A small drone needs a housing that holds its 2.4 GHz whip antenna, a rod 44 mm long and 1.8 mm across, up in the airstream on top of the pod. With the datum at the antenna lead's 3.4 mm hole (x forward, z up), the housing stands in a flat-floored recess that reaches from x -12.2 to 13.2, is 7.4 mm wide and about 2 mm deep, and has 2.6 mm screw holes at x 5.5 and -7 that are reached from inside the pod. It meets air at 16 m/s, sun and drizzle, must not screen the antenna, and is made 300 times a year.

Radio waves have to pass, so the housing is plastic: PA12, printed from powder, which also forms the long slanting bore without a core, though not clean or true enough for the rod.

The foot is an oval of 25 x 7 mm, which leaves 0.2 mm at the ends and sides of the recess. Above it the blade sweeps back and thins to 3 mm at a height of 62 mm, with oval sections for low drag. The bore is 2 mm wide, starts over the lead's hole and leans back 19 degrees with the blade. It ends about 43 mm up, where roughly 1 mm of wall is left on each side, so the tip above it is solid. As printed, the bore won't take the antenna: it is blind and 23 times as deep as it is wide, so powder cakes in it, and the print's tolerance of about 0.2 mm can use up all its 0.2 mm of play. So it is drilled out to 2 mm, 46 mm deep, with a long drill that follows the printed bore, which leaves 0.1 mm all round the rod for glue.

Two 1.8 mm pilot holes, 8.5 mm deep, take tapping screws from inside the pod, so no fastener shows. The bore leans away from the front hole and stays about 2 mm clear of the rear one.

The recess holds rain against the foot, and under a dry foot it would seep to the three holes and into the pod. So the foot is set in a thin bead of neutral silicone sealant when it is screwed down. The bead runs unbroken along the foot's edge, outside all three holes, where the foot leaves it at least 1.4 mm of width.

The model, in build123d:

```python
"""Dorsal blade. Its foot is set in a bead of neutral silicone sealant."""

from build123d import *

BLADE_THICK = (7, 3)
BLADE = [(13, 0), (9, 6), (-11, 62), (-27, 62), (-27, 55), (-22, 50), (-12, 0)]  # side outline (x, z), from the antenna lead's hole, 0.5 behind the middle of the foot
BLADE_PILOT = 8.5
BLADE_SCREWS, WHIP_LEAN, WHIP_D, WHIP_LENGTH = (5.5, -7), 19, 1.6, 46
PILOT = 1.8  # for the 2.2 tapping screws

foot, tip = BLADE_THICK
high = BLADE[2][1]
with BuildPart() as blade:
    for z, front, rear, thick in ((0, BLADE[0][0], BLADE[-1][0], foot), (BLADE[1][1], BLADE[1][0] + 1, -13, foot), (BLADE[5][1], -7, BLADE[5][0], tip + 0.8),
                                  (BLADE[4][1], -8.5, BLADE[4][0], tip + 0.4), (high, BLADE[2][0], BLADE[3][0], tip)):
        with BuildSketch(Plane.XY.offset(z)):
            with Locations(((front + rear) / 2, 0)):
                Ellipse((front - rear) / 2, thick / 2)
    loft(ruled=True)
    with Locations(Rot(0, -WHIP_LEAN, 0)):  # bore for the whip, drilled out to 2 after printing
        Cylinder(WHIP_D / 2 + 0.2, 2 * WHIP_LENGTH, mode=Mode.SUBTRACT)
    with Locations(*((x, 0) for x in BLADE_SCREWS)):
        Hole(PILOT / 2, BLADE_PILOT)

result = blade.part
```
